Where a motor's power lead passes through the wall of its plastic cap, something has to seal the gap and save the jacket from the edge.

Put the datum on the lead's axis at the wall's inner face, z inward. The lead is 7 mm in diameter. The hole is 8.4 mm and the wall 1.9 mm thick. Inside, a brass hexagon, 9.6 across flats and fixed to the lead, comes to rest at z = 0.8; it takes the 50 N pull and presses on whatever lies between it and the wall. Outside there is free room, and the lead may bend to any side there.

Coolant splashes on it, and the motor's housing next to it reaches 98 C. We use 50,000 a year, fitted by hand before the lead is pushed through.

The sleeve has to seal on two surfaces at once, the jacket and the hole, and squeezing one wall of rubber does both. With a 7 mm bore and a 0.9 mm wall the neck is 8.8 mm. The 8.4 hole presses it by 0.2 a side, about a fifth.

It must also stay put while the lead is threaded. A flange inside and a lip outside, each 0.4 proud, hold it to the wall. They are low enough to be pressed through the hole by hand. The inner flange is 0.8 thick and 9.6 across, so the hexagon bears on rubber over its flats and not on the plastic.

Outside, a collar tapers forward for 3 mm, so the jacket bends against rubber instead of the wall's edge.

NBR stands the coolant, with little temperature in hand at 98 C. The piece is round with shallow undercuts, and compression moulding makes it in many cavities at once.

CAD program (FreeCAD, mm):

```python
"""Power grommet."""

import FreeCAD as App
import Part
from FreeCAD import Vector

POWER = dict(cable=7, collar=3)
CAP_WALL = 1.9
GROMMET_WALL = 0.9
GROMMET_FLANGE = 0.4
GROMMET_FLANGE_T = 0.8


def outline(*corners):
    """A closed outline through (a, b); on XZ it is the half section of a round piece."""
    points = [Vector(a, 0, b) for a, b in corners]
    return Part.Face(Part.makePolygon(points + points[:1]))


outlet = POWER

bore, nose = outlet["cable"] / 2, -CAP_WALL - outlet["collar"]
neck = bore + GROMMET_WALL
flange = neck + GROMMET_FLANGE
part = outline(
    (bore, nose), (neck, nose), (flange, -CAP_WALL), (neck, -CAP_WALL), (neck, 0), (flange, 0), (flange, GROMMET_FLANGE_T), (bore, GROMMET_FLANGE_T),
).revolve(Vector(0, 0, 0), Vector(0, 0, 1), 360)

nose_rim = [
    e for e in part.Edges
    if isinstance(e.Curve, Part.Circle)
    and abs(e.Curve.Radius - neck) < 1e-4
    and abs(e.Curve.Center.z - nose) < 1e-4
]
part = part.makeFillet(0.5, nose_rim)

result = part
Part.show(result)
```
